This ring is the anchor for the cord loops in a driveshaft flex disc. There are six in each disc, 180,000 a year.

Take its own centre as datum. Cord loops wrap the outside over the middle 22 mm of its length and are wound for 34.8 mm. At each end a thin steel ring is pushed on to hold the loops. It lies 11.0 to 11.4 mm from the middle and grips with teeth on a 34.7 mm circle. Inside, a 20 mm bolt sleeve runs parallel to the axis, 2.5 mm off centre, and needs at least 2.5 mm on its near side, for rubber with a 0.8 mm void in it.

In first gear a loop pulls with 7.7 kN, while the sleeve pushes back just as hard through the rubber; overrun reverses this. The ring must stay round. Rubber covers it completely, so keep the length under 27 mm; outside a 34 mm circle, a groove leaves rubber only up to 12.3 mm from the middle.

The loops fix the outside at 34.8 mm and the sleeve's rubber needs a bore of at least 30 mm, so strength must come from the steel, not from a thick wall. I use 42CrMo4, quenched and tempered, with a 2.2 mm wall and a 30.4 mm bore, which leaves 2.7 mm beside the sleeve. Bending in the wall is estimated at 550 MPa, still to be tested; mild steel would yield, and so would 42CrMo4 left soft.

Those diameters come out of 35 x 2.5 mm stock tube with a light skim inside and out, so each piece is turned, chamfered and parted in one set-up.

The length is 25 mm. Chamfers of 0.8 mm on all four edges bring the end down to 33.2 mm, which leads the 34.7 mm teeth on. They still leave 0.3 mm of full diameter beyond each seated ring. At the 34 mm circle the steel ends 12.1 mm from the middle, 0.2 mm under the groove.

The model, in FreeCAD:

```python
"""Bushing."""

import FreeCAD as App
import Part
from FreeCAD import Vector

BUSH_D = 34.8
BUSH_BORE = 30.4
BUSH_L = 25
BUSH_CHAMFER = 0.8

base = Vector(0, 0, -BUSH_L / 2)
bushing = Part.makeCylinder(BUSH_D / 2, BUSH_L, base)
bushing = bushing.cut(Part.makeCylinder(BUSH_BORE / 2, BUSH_L, base))

rims = [e for e in bushing.Edges if isinstance(e.Curve, Part.Circle)]
bushing = bushing.makeChamfer(BUSH_CHAMFER, rims)

result = bushing
Part.show(result)
```
